- Gives an underwater vehicle lift, high up under its cover: at least 0.25 kg a block in fresh water, at depths to 100 m (1.0 MPa).
- 300 a year, six in each vehicle: one in each bow corner and two stacked in each stern corner. One shape should serve all.
- Datum: centre of the vehicle, x across, y toward the end in question.
- Bow corner, just under the flat roof: side wall at x = 171, end wall at y = 262, recess wall at x = 73, other foam up to y = 144.
- Air slots in the roof, 4 mm wide, must stay open. Two end near here, at (98.7, 146.8) and (81.8, 189.8). The first comes in along an arc of 152 mm radius about (138, 0), from the keel side.
- Stern corner: the roof falls by 9°, and the outer end of the stack has 105 mm of height above the deck.

The lift has to survive 1.0 MPa without crushing or soaking, so the foam is rigid closed-cell polyurethane of 200 kg/m³, to be proved in a pressure test. It is routed from slab, which needs no mould.

The block is 76 x 100 x 50 mm. Less its corners that is 0.36 litres, and 0.36 × (1.0 - 0.2) = 0.29 kg of lift, above the 0.25 kg asked. Two blocks make 100 mm, which fits under the low end of the stern roof with about 6 mm left.

It spans x = 87 to 163 and y = 147 to 247 in the bow. A square inner corner would cover the end of the nearer air slot by about 2 mm, so 26 mm is cut off it at 45°. Both faces are flat and alike, so the same block turns over to fit left or right. The upright corners are rounded at 10 mm.

CAD program (build123d, mm):

```python
"""Foam block."""

from build123d import *

FOAM_X = (87, 163)
FOAM_Y = (147, 247)
FOAM_H = 50
FOAM_R = 10
FOAM_CUT = 26


def rounded(corners, plane=Plane.XY):
    """A sketch through corners (u, v) or (u, v, radius)."""
    with BuildSketch(plane) as outline:
        with BuildLine():
            Polyline([c[:2] for c in corners], close=True)
        make_face()
        for corner in corners:
            if corner[2:] and corner[2]:
                fillet(outline.vertices().sort_by_distance(corner[:2])[0], corner[2])
    return outline.sketch


def foam_outline():
    (x0, x1), (y0, y1) = FOAM_X, FOAM_Y
    return rounded([(x0 + FOAM_CUT, y0, FOAM_R), (x1, y0, FOAM_R), (x1, y1, FOAM_R), (x0, y1, FOAM_R), (x0, y0 + FOAM_CUT, FOAM_R)])


with BuildPart() as foam:
    extrude(foam_outline(), amount=FOAM_H / 2, both=True)

result = foam.part
```
